Each of a music stand's three legs ends in a steel strip, 10 mm wide and 2 mm thick, with a fully rounded tip. This piece covers that tip and stands on the floor, with the leg leaning 46° to 69° from vertical and about 24 N on it. It must grip polished wood without marking it, and stay on when the stand is dragged or packed. When the leg folds, a brace comes to lie 8 mm from the leg's centreline, measured across its width, so nothing may reach further on that side. With three on every stand, 300,000 are needed a year.

Grip, no scratches and a push fit all point to rubber, pressed in a closed mould.

The pocket is 9.6 × 1.6 mm for a leg of 10 × 2 mm. That squeeze of 0.4 mm each way is meant to hold the foot on, with no glue or rivet. The leg goes in almost 18 mm, and the pocket's end is rounded like the leg's tip.

Outside, the foot measures 15 × 7 mm, which leaves an even 2.7 mm of rubber around the pocket. Its edge lies 7.5 mm from the leg's centreline, inside the 8 mm that the brace allows.

About 4 mm of rubber lies beyond the tip. The end is rounded at 2.5 mm, so the foot rolls onto a similar edge at any lean between 46° and 69°.

CAD program (OpenSCAD, mm):

```openscad
// Foot.

$fn = 96;

THICK = 2;
LEG_W = 10;
FOOT_L = 22;
FOOT_W = 15;
FOOT_T = 7;
FOOT_SOLE = 4;
FOOT_R = 2.5;
GRIP = 0.4;

CORNER_R = FOOT_R + 0.5;

// upright post with a rounded top rim
module post() {
    rotate_extrude()
        polygon(concat(
            [[0, 0], [CORNER_R, 0]],
            [for (i = [0 : $fn / 4])
                let (a = i * 360 / $fn)
                [CORNER_R - FOOT_R + FOOT_R * cos(a),
                 FOOT_L - FOOT_R + FOOT_R * sin(a)]],
            [[0, FOOT_L]]
        ));
}

// the leg comes in from -z, and its tip lies at the origin
module foot() {
    translate([0, 0, FOOT_SOLE - FOOT_L])
        hull()
            for (x = [-1, 1], y = [-1, 1])
                translate([x * (FOOT_T / 2 - CORNER_R), y * (FOOT_W / 2 - CORNER_R), 0])
                    post();
}

// pocket, a squeeze on the leg
module pocket() {
    translate([0, 0, -FOOT_L])
        rotate([90, 0, 90])
            linear_extrude(THICK - GRIP, center = true)
                hull()
                    for (s = [-1, 1])
                        translate([0, s * (FOOT_L - LEG_W / 2)])
                            circle(d = LEG_W - GRIP);
}

difference() {
    foot();
    pocket();
}
```
